- The fixed half of a split clamp that holds a robot's welding torch.
- Datum: the torch's axis, z along it, x toward the loose half.
- The torch body is 33 mm in diameter, gripped from z = -19 to 19 mm. It has a 4 mm pin hole, 6 mm deep, at z = -4 mm on the -x side, which sets where its neck points.
- The loose half begins at x = 0.75 mm and has M4 threads at y = ±21, z = ±10 mm.
- At x = -30 mm it meets the flat end of a bar, 24 mm wide. M5 screws come through at y = ±6, z = 11 mm and reach 8 mm in; 4 mm dowels stand 5 mm out at (y, z) = (-7.5, 1) and (7.5, -12).
- A snagged torch loads it with 28 N m. Spatter, heat, frequent torch changes.
- 200 a year.

A torch change must not cost the taught points, so location comes from pins and the screws only clamp. The seat is a 6061-T6 block, 52 x 38 mm, milled from bar with half of a 33 mm bore. It stops 0.75 mm short of the torch's middle, which leaves a 1.5 mm slit, so the screws close on the torch and not on the other half.

A 4 mm pin in the bore enters the torch and fixes its turn. On the back, one dowel has a hole and the other a slot 0.6 mm longer, so both go in.

The M5 pair sits off-centre, so the worst snag pries about the near edge, 8 mm away: 28 N m / 8 mm / 2 = 1,750 N a screw, well under an M5's usual tightening of about 5 kN. Their drillings end 2.9 mm short of the bore.

The back corners are chamfered by 12 mm, and the M4 heads are partly sunk there.

The model, in CadQuery:

```python
"""Clamp seat."""

import math

import cadquery as cq

DOWEL_SLOT = 0.6
SEAT_SCREW_Z = 11
HOLDER_DOWEL = (4, 10)
DOWEL_SUNK = 5.5
CLAMP_W = 52
CLAMP_H = 38
CLAMP_BACK = 30
CLAMP_SLIT = 1.5
CLAMP_SUNK = 12
CLAMP_SCREWS = (42, 20)
TORCH_D = 33
PITCH = {2: 0.4, 2.5: 0.45, 3: 0.5, 4: 0.7, 5: 0.8, 6: 1, 8: 1.25, 10: 0.75, 16: 1.5}
CLEAR = {2: 2.4, 2.5: 2.9, 3: 3.4, 4: 4.5, 5: 5.5, 6: 6.6, 8: 9}


def corners_of(length, width):
    return [(a * length / 2, b * width / 2) for a in (-1, 1) for b in (-1, 1)]


def holes(plane, places, d, depth):
    """Holes that run along the plane's normal from each place."""
    return plane.pushPoints(places).circle(d / 2).extrude(depth)


def tapped(plane, places, d, depth):
    """Blind threads, drilled two pitches deeper."""
    drilled = holes(plane, places, d - PITCH[d], depth + 2 * PITCH[d])
    return holes(plane, places, d, depth).union(drilled)


def reamed(plane, places, d, depth):
    """Blind, and drilled a millimetre deeper."""
    return holes(plane, places, d, depth).union(holes(plane, places, d - 0.2, depth + 1))


def slotted(plane, at, toward, d, depth):
    """A second dowel's hole, drawn out along the line to the first dowel."""
    angle = math.degrees(math.atan2(toward[1] - at[1], toward[0] - at[0]))
    return plane.pushPoints([at]).slot2D(d + DOWEL_SLOT, d, angle).extrude(depth)


back = cq.Workplane("YZ", origin=(-CLAMP_BACK, 0, 0))
torch_wall = cq.Workplane("ZY", origin=(0.5 - TORCH_D / 2, 0, 0))

foot_holes = [(y, SEAT_SCREW_Z) for y in (-6, 6)]
hole, slot = (-7.5, 1), (7.5, -12)
torch_key = [(-4, 0)]
clamp_holes = corners_of(*CLAMP_SCREWS)

seat = (
    cq.Workplane("YZ", origin=(-CLAMP_BACK, 0, 0))
    .rect(CLAMP_W, CLAMP_H)
    .extrude(CLAMP_BACK - CLAMP_SLIT / 2)
    .faces("<X")
    .edges("|Z")
    .chamfer(12)
)
seat = seat.cut(cq.Workplane("XY").circle(TORCH_D / 2).extrude(CLAMP_H, both=True))
seat = seat.cut(tapped(back, foot_holes, 5, 9.5))
seat = seat.cut(reamed(back, [hole], HOLDER_DOWEL[0], DOWEL_SUNK))
seat = seat.cut(reamed(torch_wall, torch_key, HOLDER_DOWEL[0], DOWEL_SUNK))
seat = seat.cut(slotted(back, slot, hole, HOLDER_DOWEL[0], DOWEL_SUNK))
seat = seat.cut(holes(back, clamp_holes, CLEAR[4], CLAMP_BACK))
seat = seat.cut(holes(back, clamp_holes, 7.5, CLAMP_SUNK))

result = seat
```
